A small gearbox in a robot's wrist is open on one side. The closing part also carries the reducer that drives it.

Origin: the reducer's axis, at the gearbox face; x toward the tool, z out of the gearbox.

- Gearbox face: 39.6 mm in radius round the origin, running on to at least x = 68.6 mm, 79.3 mm wide. Its opening is 56 mm across round the origin and 47 mm across round the axle. The reducer's seat must lie 6 mm outside this face.
- Reducer: 54 mm pilot, 2 mm long, and six screw holes for M3 on a 62 mm circle. Its case is 70 mm across.
- A pinion axle with 7 mm ends stands at x = 37.5 mm. The ends lie 0.1 mm off its middle, at y = -0.1 mm, so that turning the axle shifts the pinion. Its outer end is held here, can be turned for setting, and is then locked from the side with the reducer in place.
- Centre distance governs the gear mesh: hold it to hundredths.
- Load: 37 N m about the origin, and about 300 N sideways from the wrist's far bearing.
- Grease inside; a fork beam 8 mm outside the gearbox face.
- 400 a year.

The axle hole must sit true to the reducer's pilot, since their distance sets the mesh. So one plate holds both, and both are finished in one clamping, within 0.02 mm.

The blank is laser-cut from 6.35 mm C45 plate and faced to 6 mm. Steel gives the reducer's six M3 screws sound threads in that thickness. Two 4 mm dowels place the plate on the gearbox, and seven countersunk M3 hold it without standing in the way of the reducer or the fork.

The axle is locked by an M3 set screw from the plate's edge. The edge is notched there to 31 mm from the axis, which shortens the hole. A 3.2 mm way leads in, and only the last 11 mm or so are threaded. The screw can then be reached with the reducer mounted.

The plate is blackened.

The part in CadQuery (millimetres):

```python
"""Wrist gear cover."""

import math
import cadquery as cq


def polar(circle, count, start=0, centre=(0, 0)):
    return [toward(circle / 2, start + k * 360 / count, centre) for k in range(count)]


def toward(length, angle, origin=(0, 0)):
    return origin[0] + length * math.cos(math.radians(angle)), origin[1] + length * math.sin(math.radians(angle))


LEAD = 0.5  # lead-in chamfer
CLEAR = {3: 3.4, 4: 4.5, 5: 5.5, 6: 6.6, 8: 9, 10: 11, 12: 13.5, 16: 18}
DRILL_POINT = 140
J6_REDUCER_PILOT, J6_REDUCER_CASE_HOLES = 54, polar(62, 6, 30)
J6_MODULE, J6_GEAR_TEETH, J6_PINION_TEETH = 1, 50, 25
AXLE_X = J6_MODULE * (J6_GEAR_TEETH + J6_PINION_TEETH) / 2
AXLE_NOTCH = 31  # the axle's set screw goes in from this edge
GEAR_COVER, GEAR_COVER_T = [(-39, -39, 38), (68, -39, 8), (68, 39, 8), (49, 39, 3), (44, AXLE_NOTCH, 4), (31, AXLE_NOTCH, 4), (26, 39, 3), (-39, 39, 38)], 6
GEAR_COVER_SCREWS, GEAR_COVER_DOWELS = [toward(33.5, angle) for angle in (60, 120, 180, 240, 300)] + [(54, -31), (54, 31)], [(36, 31), toward(34, 195)]
AXLE_END_D = 7
AXLE_THROW = 0.1
SINK_D = 6.8  # ISO 10642 M3

# plate, with u, v and corner radius for each corner
cover = cq.Workplane("XY").polyline([(u, v) for u, v, _ in GEAR_COVER]).close().extrude(GEAR_COVER_T)
for u, v, radius in GEAR_COVER:
    cover = cover.edges(cq.selectors.NearestToPointSelector((u, v, GEAR_COVER_T / 2))).fillet(radius)

# reducer pilot
cover = (
    cover.faces(">Z").workplane(origin=(0, 0, 0))
    .pushPoints([(0, 0)]).hole(J6_REDUCER_PILOT)
    .edges(cq.selectors.NearestToPointSelector((0, 0, GEAR_COVER_T))).chamfer(LEAD)
)

# axle, dowels, reducer screws and cover screws
cover = (
    cover.faces(">Z").workplane(origin=(0, 0, 0))
    .pushPoints([(AXLE_X, -AXLE_THROW)]).hole(AXLE_END_D)
    .pushPoints([(u, -v) for u, v in GEAR_COVER_DOWELS]).hole(4.02)
    .pushPoints(J6_REDUCER_CASE_HOLES).hole(3)
    .pushPoints(GEAR_COVER_SCREWS).cskHole(CLEAR[3], SINK_D, 90)
)

# axle set screw, and the way to it with the drill's point
way_r, screw_r = 3.2 / 2, 3 / 2
point = (way_r - screw_r) / math.tan(math.radians(DRILL_POINT / 2))
set_screw = (
    cq.Workplane("XY", origin=(AXLE_X, 0, GEAR_COVER_T / 2))
    .polyline([(0, 2), (screw_r, 2), (screw_r, 14 - point), (way_r, 14), (way_r, AXLE_NOTCH + LEAD), (0, AXLE_NOTCH + LEAD)])
    .close()
    .revolve(360, (0, 0, 0), (0, 1, 0))
)

result = cover.cut(set_screw)
```
